Design the rear half of the weather shell round the robot's camera posts. It carries no head load, but must come off straight backward so that a fitter reaches the plug inside. Datum: the pan axis and the base plate's top; x runs backward.

The front half meets it at x 0. Posts of 16 mm stand at (±31, ±50). The floor sits on sponge at 3.5 mm. The roof's top is at 152.8, under rubber and a plate; M4 screws come down through that at (62, ±60). Hollow side wings, 56 mm high from 57 to 113, are welded on at y ±82 with their back wall at x 91; a sealing strip runs round inside shell and wings at the seam. The battery is lifted past at x 115. Rain and knocks, 150 a year.

Drawing the shell off backward means that nothing may reach round the posts on the seam's side, so it is a tray, open at the seam. One blank of 1.5 mm 5052 gives the end wall, two sides, roof and floor with four bends. At 150 a year that beats paying for a mould. The corners are welded shut before painting.

The end wall stands at x 91, flush with the wings and 24 mm clear of the battery. Floor and roof each have a cut-out, 122 mm wide and 46 deep, open toward the seam. It passes the posts with 3 mm at the sides and 7 behind. The flat metal left round it is what the seals press on.

Each side has a 53 mm high window from the seam to x 73, so the strip can follow the wing's inside. Two 5.4 mm holes in the roof take M4 clinch nuts, as nobody can hold a nut in there. The edges stop 0.2 mm short of the seam.

The model, in CadQuery:

```python
"""Pedestal back."""

import cadquery as cq

CLINCH = {4: (5.4, 7.9, 2), 5: (6.4, 8.7, 2), 6: (8.7, 11, 4)}  # shank, body, height


def grid(xs, ys):
    return [(x, y) for x in xs for y in ys]


def both(v, about=0):
    return (about - v, about + v)


DECK_GAP = 3.5
COVER_TOP = 484
BASE_T = 10
BASE_Z = COVER_TOP + BASE_T
PEDESTAL_L, PEDESTAL_W, PEDESTAL_TOP = 91, 82, 648
SHELL_T, SHELL_R, SHELL_RELIEF = 1.5, 4, 1  # sheet, outside radius of its bends, and how far these stop short of a corner
WING_Z = (551, 607)
SHELL_SCREWS, SEAM = grid(both(62), both(60)), 0.2
SHELL_OPENING = (46, 61)
GASKET_T = 1.2

SHELL_Z = (BASE_Z + DECK_GAP, PEDESTAL_TOP - GASKET_T)  # between its two gaskets


def channel(half_width, half_length):
    """The end wall with a flange bent back on either side, its bends along z."""
    length = PEDESTAL_L - SEAM
    outside = (
        cq.Workplane("XY")
        .box(length, 2 * half_width, 2 * half_length, centered=(False, True, True))
        .edges("|Z and >X")
        .fillet(SHELL_R)
    )
    inside = (
        cq.Workplane("XY")
        .box(length - SHELL_T, 2 * (half_width - SHELL_T), 2 * half_length, centered=(False, True, True))
        .edges("|Z and >X")
        .fillet(SHELL_R - SHELL_T)
    )
    return outside.cut(inside)


def make_pedestal_back():
    """A tray of end wall, sides, roof and floor. Its corners and their reliefs are welded shut and ground round. x = 0 is the pan axis; z counts from the ground, and the base plate's top is at z = 494."""  # the beads aren't drawn
    middle, half, deep = sum(SHELL_Z) / 2, (SHELL_Z[1] - SHELL_Z[0]) / 2, PEDESTAL_L - SHELL_R - SEAM
    wide, high, roof = PEDESTAL_W - SHELL_R, half - SHELL_R, PEDESTAL_W - SHELL_T - SEAM
    sill, lintel = WING_Z[0] + SHELL_T, WING_Z[1] - SHELL_T
    start = (SEAM, 0, middle)

    # end wall and bends
    shell = channel(PEDESTAL_W, high - SHELL_RELIEF).translate(start)
    shell = shell.union(
        channel(half, wide - SHELL_RELIEF).rotate((0, 0, 0), (1, 0, 0), 90).translate(start)
    )

    # sides, then roof and floor
    sides = (
        cq.Workplane("XY", origin=start)
        .pushPoints([(0, y) for y in both(PEDESTAL_W - SHELL_T / 2)])
        .box(deep, SHELL_T, 2 * half, centered=(False, True, True))
    )
    roof_and_floor = (
        cq.Workplane("XZ", origin=start)
        .pushPoints([(0, z) for z in both(half - SHELL_T / 2)])
        .box(deep, SHELL_T, 2 * roof, centered=(False, True, True))
    )
    shell = shell.union(sides).union(roof_and_floor)

    # open into the wing
    wing = (
        cq.Workplane("XY", origin=(0, 0, sill))
        .box(PEDESTAL_L - SHELL_R - 14, 2 * PEDESTAL_W + 2, lintel - sill, centered=(False, True, False))
        .edges("|Y and >X")
        .fillet(3)
    )
    opening = (
        cq.Workplane("XY", origin=(0, 0, BASE_Z))
        .rect(2 * SHELL_OPENING[0], 2 * SHELL_OPENING[1])
        .extrude(PEDESTAL_TOP - BASE_Z)
        .edges("|Z")
        .fillet(6)
    )
    screws = (
        cq.Workplane("XY", origin=(0, 0, SHELL_Z[1]))
        .pushPoints(SHELL_SCREWS)
        .circle(CLINCH[4][0] / 2)
        .extrude(-SHELL_T)
    )
    return shell.cut(wing).cut(opening).cut(screws)


result = make_pedestal_back()
```
